Four power transistors put 428 W into the roof of an aluminium heat sink, and a fan draws room air, up to 35 °C, along the channel beneath. We need the fins that fill this channel and pass the heat to the air. The roof has to stay below 90 °C.

Taking the channel's centre line as x 0:

- The channel is 130 mm wide, 52 mm high and 310 mm long, open at both ends. Its roof and side walls belong to the heat sink, its bottom is a steel floor.
- Heat comes in through the roof only, so the fins must be joined to it with good thermal contact.
- Threaded holes for M3 and M4 screws run out through the roof at x ±35.2 and ±52.8. Nothing should close them from below.

The air is filtered only by 4.5 mm inlet holes, and the channel gets vacuumed at service. One pack goes into each unit, 300 units a year.

Moving 428 W into air in a channel this low takes a lot of surface. Strip folded to and fro gives 30 fins, 51 mm high at 4.4 mm pitch, with 30 × 2 × 0.051 × 0.31 = 0.95 m². Extruded fins at 8 mm pitch would number only 16 in this width, with about half the surface.

The strip is soft, nearly pure aluminium, which folds sharply and conducts well. It is 0.8 mm thick. Each of the 28 fins that rise from the roof carries about 15.3 W through 0.8 × 310 = 248 mm², so its tip is some 15.3 × 0.051 / (2 × 229 × 0.000248) = 7 K cooler than its root. Half the thickness would double that.

Flat crests bond to the roof with conductive epoxy. There are 14 at the top and 15 at the bottom, which puts open valleys at every multiple of 8.8 mm from the centre, just where the threads come through. With 15 at the top, a crest would cover each hole.

The pack is 128.4 mm wide and leaves 0.8 mm a side and 1 mm above the floor.

CAD program (CadQuery, mm):

```python
"""Fin pack."""

import cadquery as cq

SINK_L = 310
FIN_COUNT, FIN_PITCH, FIN_T, FIN_H = 30, 4.4, 0.8, 51

pack = (
    cq.Workplane("XZ", origin=(0, SINK_L / 2, 0))
    .rarray(FIN_PITCH, 1, FIN_COUNT, 1)
    .rect(FIN_T, FIN_H)
    .extrude(SINK_L)
)
for k, crests in ((-1, FIN_COUNT // 2), (1, FIN_COUNT // 2 - 1)):
    pack = pack.union(
        cq.Workplane("XZ", origin=(0, SINK_L / 2, k * (FIN_H - FIN_T) / 2))
        .rarray(2 * FIN_PITCH, 1, crests, 1)
        .rect(FIN_PITCH, FIN_T)
        .extrude(SINK_L)
    )

result = pack
```
